A cargo drone's winch has its drum between two side plates; this one carries the plain axle. Datum: the drum's axis at its mid-plane, x toward the gear motor, y to the tail, z up.

- The plate's inner face is at x = -25.5, set by tube spacers on M6 bolts at (y, z) = (-75.2, 27.4), (0, -80) and (78.8, -13.9).
- The axle has a 16 mm pilot on the drum's axis, and three M4 screws on a 17 mm radius, the first straight up.
- The winch hangs from load cells, 20 mm across. Their undersides are at z = 50, x = -43, y = -77 and -17, with M5 threads.
- The rope guide is screwed to the outer face with M4 at y = -61 and -33, z = -89.

The axle brings 200 N down. Outdoors. 2,000 a year.

Nearly everything here is a hole in one plane, except the load cells, which want a level seat. So it is a plate with one flange: 4 mm 5052-H32, laser-cut and bent once. A milled angle would cost more and do no better.

The flange turns outward, away from the drum, and is 86 mm wide under both cells. The axle lies 17 mm behind the rear cell, so that cell pulls with 200 × 77/60 = 257 N while the front one is pushed with 57 N. If only 40 mm of flange worked, 257 N × 13.5 mm over 107 mm³ would give 32 MPa.

The outline follows the bolts and drops the corners between them. The bore is 16.2 mm, so the pilot places the axle. The M4 screws go into clinch nuts pressed into 5.4 mm holes, since 4 mm of soft sheet is thin for threads that are reopened at service. Tumbling takes off the sharp edges beside the rope.

The part in CadQuery (millimetres):

```python
"""Axle cheek, drawn in the drone's own axes: the brief's datum lies at (0, 28, 576), and x, y and z point the same way."""

from math import cos, radians, sin
import cadquery as cq

CLEAR = {2.9: 3.2, 3: 3.4, 3.5: 3.9, 4: 4.5, 4.2: 4.6, 5: 5.5, 6: 6.6, 8: 9}
BEAM_W = 54
BEAM_WALL = 3
MID_Y = -19
SLEEVE_D = 10
DRUM_FLANGE = 148
WOUND_R = 47
DRUM_AT = cq.Vector(0, MID_Y + WOUND_R, 576)
WINCH_IN, WINCH_T, WINCH_TOP, WINCH_BOTTOM = (BEAM_W - BEAM_WALL) / 2, 4, 626, 478
CELL_X, CELL_Y, CELL_D = 43, 30, 20     # four cells, so that a swinging load only pulls and pushes on them
KEEPER_ANGLES = (160, 270, 350)         # spacers that pass 1 over the flanges, and keep slack turns in
AXLE_PILOT = 16
AXLE_SCREW_R = 17
BRIDGE_SCREW = (14, 487)


def circle_of(radius, count, start=0):
    return [polar(radius, start + 360 * k / count) for k in range(count)]


def polar(radius, angle):
    return radius * cos(radians(angle)), radius * sin(radians(angle))


AXLE_SCREWS = [(DRUM_AT.y + y, DRUM_AT.z + z) for y, z in circle_of(AXLE_SCREW_R, 3, 90)]
BRIDGE_SCREWS = [(MID_Y + side * BRIDGE_SCREW[0], BRIDGE_SCREW[1]) for side in (-1, 1)]
CLINCH_HOLE = 5.4
KEEPERS = [(DRUM_AT.y + y, DRUM_AT.z + z) for y, z in (polar((DRUM_FLANGE + SLEEVE_D) / 2 + 1, angle) for angle in KEEPER_ANGLES)]
CELLS = [(-CELL_X, MID_Y + y) for y in (-CELL_Y, CELL_Y)]
CHEEK_FRONT, CHEEK_SHOULDER = MID_Y - CELL_Y - 13, WINCH_TOP - 14
# a corner's third number is its radius
CHEEK_OUTLINE = [(CHEEK_FRONT, CHEEK_SHOULDER), (62, CHEEK_SHOULDER, 6), (116, 572, 8), (116, 552, 8), (34, 486, 8), (MID_Y + 25, WINCH_BOTTOM, 8), (MID_Y - 25, WINCH_BOTTOM, 3), (CHEEK_FRONT, 560, 8)]

bore = AXLE_PILOT
t, out = WINCH_T, WINCH_IN + WINCH_T

plate = (
    cq.Workplane("YZ", origin=(-WINCH_IN, 0, 0))
    .polyline([c[:2] for c in CHEEK_OUTLINE])
    .close()
    .extrude(-t)
)
for y, z, radius in CHEEK_OUTLINE[1:]:
    corner = cq.selectors.NearestToPointSelector((-WINCH_IN - t / 2, y, z))
    plate = plate.edges("|X").edges(corner).fillet(radius)

plate = (
    plate
    .pushPoints([(DRUM_AT.y, DRUM_AT.z)]).hole(bore + 0.2)
    .pushPoints(KEEPERS).hole(CLEAR[6])
    .pushPoints(AXLE_SCREWS + BRIDGE_SCREWS).hole(CLINCH_HOLE)
)

# The flange turns outward, under two load cells.
flange_end = -(CELL_X + CELL_D / 2)
flange = (
    cq.Workplane("XZ", origin=(0, MID_Y, 0))
    .moveTo(-WINCH_IN, CHEEK_SHOULDER - 2)
    .lineTo(-WINCH_IN, WINCH_TOP - 2 * t)
    .tangentArcPoint((-WINCH_IN - 2 * t, WINCH_TOP), relative=False)
    .lineTo(flange_end, WINCH_TOP)
    .lineTo(flange_end, WINCH_TOP - t)
    .lineTo(-out - t, WINCH_TOP - t)
    .tangentArcPoint((-out, WINCH_TOP - 2 * t), relative=False)
    .lineTo(-out, CHEEK_SHOULDER - 2)
    .close()
    .extrude(MID_Y - CHEEK_FRONT, both=True)
)

cell_holes = (
    cq.Workplane("XY", origin=(0, 0, WINCH_TOP))
    .pushPoints(CELLS)
    .circle(CLEAR[5] / 2)
    .extrude(-t)
)

result = plate.union(flange).cut(cell_holes)
```
